When a gripper is hung on a robot's tool flange, this part brings the two onto one axis. Both faces have a recess of Ø80 H7, 6 mm deep, with a 1 mm lead-in, and the faces themselves must close fully under the screws. A grease plug, 12 mm across, stands 3 mm high in the middle of the flange's recess and must stay within reach. Gripper and bag weigh 112 kg and can be stopped at 9 m/s². Grippers are changed by hand, and 200 rings are needed a year.

The two recesses face each other, so a plain ring that fills both does the centring, and neither plate needs a raised spigot.

Its outside is 79.96 mm, a sliding fit that goes in by hand. It is 11.5 mm long in 12 mm of depth. The half millimetre left over lets the faces close. Chamfers of 1 mm at both ends help it enter.

The 68 mm bore leaves a wall of 6 mm and keeps the grease plug free.

Should the screws' friction fail, the ring takes 112 × 9 = 1,008 N. On 3.5 mm of bearing length that is 1,008 / (80 × 3.5) = 3.6 MPa. C45 is chosen for wear and knocks at gripper changes, not for strength. It is turned from tube, which saves boring out a solid bar.

The part in CadQuery (millimetres):

```python
"""Centring ring."""

import cadquery as cq

FLANGE_PILOT = 80
FLANGE_PILOT_H = 6

result = (
    cq.Workplane("XY", origin=(0, 0, -FLANGE_PILOT_H))
    .circle((FLANGE_PILOT - 0.04) / 2)
    .extrude(2 * FLANGE_PILOT_H - 0.5)
    .edges("%CIRCLE")
    .chamfer(1)
    .faces(">Z")
    .workplane(origin=(0, 0, 0))
    .hole(68)
    .edges("%CIRCLE")
    .edges(cq.selectors.RadiusNthSelector(0))
    .chamfer(0.5)
)
```
